- A ring that turns with a crusher rotor's shaft and keeps stone dust out of the bearing housing, on the side facing the rotor.
- Datum: the bearing's middle plane; distances run towards the rotor.
- The shaft is 180 in diameter here. The bearing's inner ring ends at 40.
- The housing is split along the shaft's axis. It is bored 202, has a groove of 229 diameter from 54 to 68, and ends at 80. The crusher's wall begins at 110.
- Speed 620 rpm, with shocks. No contact is allowed.
- The bearings stand 1,540 apart, one of them floating. The shaft may run 50 K warmer than the case.
- It must stay put without screws.
- 80 a year.

A rubbing seal would wear out in stone dust, so the ring makes a crooked gap instead. It is turned from S355.

The body is 200 across in the 202 bore, a gap of 1 mm. A rib of 225, from 56 to 66, runs in the housing's groove with 2 mm all round. It can get there only because the housing is split. A thin flange of 240, from 82 to 87, covers the mouth of the bore and throws dust off.

The axial gaps follow from heat: 1,540 × 12 × 10⁻⁶ × 50 = 0.9 mm of growth, so 2 mm is safe.

The bore is 179.91, which grips the shaft by 0.09 mm. Warming the ring by 100 K opens it by 0.2 mm, and it slides on by hand. It starts at 47, clear of the bearing's inner ring.

The model, in CadQuery:

```python
"""Inner labyrinth."""

import cadquery as cq

HEAVY_PRESS = 0.09
LABYRINTH_END = 87
LABYRINTH_LINE = [(100, 47), (100, 56), (112.5, 56), (112.5, 66), (100, 66), (100, 82), (120, 82), (120, LABYRINTH_END)]
SHOULDER_D = 180

result = (
    cq.Workplane("XZ")
    .polyline([
        ((SHOULDER_D - HEAVY_PRESS) / 2, LABYRINTH_LINE[0][1]),
        *LABYRINTH_LINE,
        ((SHOULDER_D - HEAVY_PRESS) / 2, LABYRINTH_END),
    ])
    .close()
    .revolve(360, (0, 0, 0), (0, 1, 0))
)
```
